An X-ray head stands in a tilting cradle on two long feet, one along each side. I need that foot; eight a year.

Datum is the middle one of three M16 bolts. The other two are 445 mm ahead of it and behind it. They come up from below through the cradle's floor, 12 mm thick, and clamp the foot to it. On top, the foot is welded under the head's base, a 12 mm plate that reaches 566 mm each way from the datum. The head's sheet covers hang 5 mm below this base and must not touch the cradle.

The head may weigh 655 kg. When it points straight down, all of that, 6.4 kN, runs along the two feet. The bolts are tightened to 200 N m.

The foot has three tasks: hold the threads, spread the weight and lift the covers clear.

It is a flat bar, 50 x 20 mm and 1,000 mm long, laser cut from S235 plate. The 12 mm base alone would give an M16 thread only three quarters of a diameter. The 20 mm foot gives one and a quarter, so the bolts can be tightened fully and hold the head by friction. At 200 N m each bolt clamps with roughly 60 kN. Six of them, at a friction of 0.15, resist over 50 kN against the 6.4 kN that the head asks for.

The same 20 mm keeps the covers' lower edges 15 mm above the cradle's floor. Along both sides the floor bends up with an inside radius of 24 mm, and there the side covers still clear it by 7 mm.

The holes are tapped right through and drilled in a jig, so both feet meet the cradle's bolts. They lie symmetrically, with the outer ones 55 mm from the ends, so the foot fits either side and either way round.

The part in CadQuery (millimetres):

```python
"""Head foot. Its underside is z = 0, and the datum, the middle bolt, stands at y = 25."""

import cadquery as cq

FOOT_Y = (-420, 25, 470)
FOOT_W = 50
FOOT_T = 20
FOOT_L = 1000
BOLT_D = 16

result = (
    cq.Workplane("XY", origin=(0, FOOT_Y[1], 0))
    .box(FOOT_W, FOOT_L, FOOT_T, centered=(True, True, False))
    .pushPoints([(0, y - FOOT_Y[1]) for y in FOOT_Y])
    .circle(BOLT_D / 2)
    .cutThruAll()
)
```
